- Carries a 27 kg benchtop centrifuge and encloses its motor and electrics. Datum: rotor axis, underside z = 0, front +y, in mm.
- Three feet at (±142, 76) and (0, -152), on M5 screws that reach 7 mm in. A flat cover closes the underside.
- Top face at z = 101.5: three motor mounts with M6 studs on a 64 mm radius, at 30, 150 and 270 degrees; four M6 bowl screws on a 132 mm radius, the first at 45 degrees.
- The motor is lowered in from above. It is 100 mm across its brush caps.
- Console on a flat front at y = 157.5: M5 x 12 bolts at x = ±70, z = 11 and 40, driven from inside into nuts that end 3.5 mm beyond the face. Wires pass between them.
- Under the top hang a power board, a brake resistor and four earth screws.
- Imbalance sends about 7 N into the mounts. Up to 15 kg is welcome, for steadiness.
- 1,000 a year.

Weight is an advantage here, and many things screw onto its top, front and underside. Grey iron, sand cast, gives mass, walls and threads in one piece: deck and walls are about 1.8 litres × 7.2 = 13 kg. At 1,000 a year a pattern pays.

- **Sections.** The deck is 10 mm thick, which gives the M6 threads their length. The round wall is 9 mm at the rim and just under 10 mm at the deck, so the sections cool alike. Draft is 1 degree outside and 1.5 inside.
- **Feet.** They stand inboard of the wall, so a rib reaches in to each and holds its blind M5 thread.
- **Openings.** A 106 mm hole passes the brush caps with 3 mm on each side. An arch 120 mm wide and 78 mm high lets the wires into the console.
- **Milled faces.** Rim, front and mount pad are cast with about 4 mm extra and milled flat. Pockets behind the front leave 7.5 mm under the bolt heads, so each bolt stands 4.5 mm beyond the face and passes right through its nut.

The model, in CadQuery:

```python
"""Base."""

from math import cos, hypot, radians, sin, sqrt, tan
import cadquery as cq

SHEET = 1.5
CLEAR = {2: 2.4, 3: 3.4, 4: 4.5, 5: 5.8, 6: 6.6}  # clearance holes, by thread


def polar(radius, angle):
    return radius * cos(radians(angle)), radius * sin(radians(angle))


def ring(radius, count, start=0):
    return [polar(radius, start + k * 360 / count) for k in range(count)]


def pair(x, *rest):
    return [(-x, *rest), (x, *rest)]


FOOT_H = 12
BASE_Z, DECK_Z = FOOT_H + SHEET, 115
BASE_R, BASE_H = 179, DECK_Z - BASE_Z
NOSE_W, NOSE_Y, BASE_DRAFT = 194, 157.5, 1
BASE_WALL, DECK_T, WELL_D, BASE_STOCK = 9, 10, 106, 4
ARCH_W, ARCH_H = 120, 78  # wires pass from the base into the console
FEET = [*pair(142, 76), (0, -152)]
BLIND_TAP, BLIND_DRILL = 10, 14
CONSOLE_SCREWS = [*pair(70, 11), *pair(70, 40)]  # x, height over the base's rim; they are driven from inside the base
NOSE_WALL, NOSE_SEAT_X, NOSE_SEAT_H, NOSE_SEAT_R = 7.5, 76, 48, 10  # milled seat for their heads
BOWL_SCREWS = ring(132, 4, 45)
EARTH_SCREWS = [(110, 55), (-70, -50), (-112, 100), (70, -50)]
RESISTOR_AT = (-120, -20)
RESISTOR_HOLES = [*pair(18.5, -17.5), *pair(18.5, 17.5)]
RESISTOR_SCREWS = [(RESISTOR_AT[0] + x, RESISTOR_AT[1] + y) for x, y in RESISTOR_HOLES]
BOWL_R = 203
POWER_BOARD_Y = 98
POWER_POSTS = [*pair(74, -38), *pair(74, 38)]
MOUNTS = ring(64, 3, 30)
CORNER_R = 8  # plan corners, and half a rib's width, at the parting plane


def drafted(plan, height, angle):
    """A solid up from the parting plane, its plan drawn in by the draft angle."""
    bottom = plan(0).val().moved(cq.Location((0, 0, -BASE_STOCK)))
    top = plan(height * tan(radians(angle))).val().moved(cq.Location((0, 0, height - BASE_STOCK)))
    return cq.Workplane(obj=cq.Solid.makeLoft([bottom, top], True))


def body_plan(inset):
    """The round base with its nose, all sides moved in by inset."""
    side, front = NOSE_W / 2 - inset, NOSE_Y + BASE_STOCK + 1 - inset
    # centre of the hollow corner between nose and round
    x = NOSE_W / 2 + CORNER_R
    y = sqrt((BASE_R + CORNER_R) ** 2 - x**2)
    k = (BASE_R - inset) / (BASE_R + CORNER_R)
    return (
        cq.Workplane("XY")
        .moveTo(-side, front)
        .lineTo(side, front)
        .lineTo(side, y)
        .tangentArcPoint((k * x, k * y), relative=False)
        .tangentArcPoint((-k * x, k * y), relative=False)
        .tangentArcPoint((-side, y), relative=False)
        .close()
    )


def room_plan(inset):
    """The room inside the walls, all sides moved in by inset."""
    centres_r = BASE_R - BASE_WALL - CORNER_R  # the corners' centres lie on this circle
    k = (BASE_R - BASE_WALL - inset) / centres_r
    y = NOSE_Y - BASE_WALL - CORNER_R
    x = sqrt(centres_r**2 - y**2)
    front = NOSE_Y - BASE_WALL - inset
    plan = (
        cq.Workplane("XY")
        .moveTo(-x, front)
        .lineTo(x, front)
        .tangentArcPoint((k * x, k * y), relative=False)
    )

    across = 2 * CORNER_R
    along = sqrt(centres_r**2 - across**2)
    half = CORNER_R + inset
    for foot_x, foot_y in FEET[1:] + FEET[:1]:  # a rib for each foot
        reach = hypot(foot_x, foot_y)
        c, s = foot_x / reach, foot_y / reach
        points = [
            (k * along, k * across),
            (along, half),
            (reach, half),
            (reach, -half),
            (along, -half),
            (k * along, -k * across),
        ]
        p = [(u * c - v * s, u * s + v * c) for u, v in points]
        plan = (
            plan.tangentArcPoint(p[0], relative=False)
            .tangentArcPoint(p[1], relative=False)
            .lineTo(*p[2])
            .tangentArcPoint(p[3], relative=False)
            .lineTo(*p[4])
            .tangentArcPoint(p[5], relative=False)
        )

    return (
        plan.tangentArcPoint((-k * x, k * y), relative=False)
        .tangentArcPoint((-x, front), relative=False)
        .close()
    )


def base_body():
    """The base's outside as cast, with stock on rim and nose; the mount pad's stock is not drawn."""
    return drafted(body_plan, BASE_H + BASE_STOCK, BASE_DRAFT).faces(">Z").edges().fillet(3)


def base_casting():
    room = drafted(room_plan, BASE_STOCK + BASE_H - DECK_T, 1.5).faces(">Z").edges().fillet(4)
    corners = [*pair(ARCH_W / 2, -BASE_STOCK), *pair(3 - ARCH_W / 2, ARCH_H)]
    arch = (
        cq.Workplane("XZ", origin=(0, NOSE_Y, 0))
        .placeSketch(cq.Sketch().polygon([*corners, corners[0]]).vertices(">Y").fillet(12))
        .extrude(2 * BASE_WALL, both=True)
    )
    well = cq.Solid.makeCone(
        WELL_D / 2 + 0.5, WELL_D / 2, DECK_T + BASE_STOCK, pnt=cq.Vector(0, 0, BASE_H - DECK_T)
    )
    return base_body().cut(room).cut(arch).cut(well)


DECK_THREADS = {6: MOUNTS + BOWL_SCREWS, 4: EARTH_SCREWS + RESISTOR_SCREWS, 3: [(x, y + POWER_BOARD_Y) for x, y in POWER_POSTS]}

base = base_casting().intersect(
    cq.Workplane("XY", origin=(0, NOSE_Y - BOWL_R, 0)).box(
        2 * BOWL_R, 2 * BOWL_R, BASE_H, centered=(True, True, False)
    )
)
for thread, places in DECK_THREADS.items():
    base = base.cut(
        cq.Workplane("XY", origin=(0, 0, BASE_H)).pushPoints(places).circle(thread / 2).extrude(-(DECK_T + 1))
    )
base = base.cut(cq.Workplane("XY").pushPoints(FEET).circle(5 / 2).extrude(BLIND_TAP))
base = base.cut(cq.Workplane("XY").pushPoints(FEET).circle(4.2 / 2).extrude(BLIND_DRILL))
base = base.cut(
    cq.Workplane("XZ", origin=(0, NOSE_Y, 0)).pushPoints(CONSOLE_SCREWS).circle(CLEAR[5] / 2).extrude(BASE_WALL)
)
base = base.cut(
    cq.Workplane("XY", origin=(0, NOSE_Y - NOSE_WALL - NOSE_SEAT_R, 0))
    .slot2D(2 * NOSE_SEAT_X + 2 * NOSE_SEAT_R, 2 * NOSE_SEAT_R)
    .extrude(NOSE_SEAT_H)
)

result = base
```
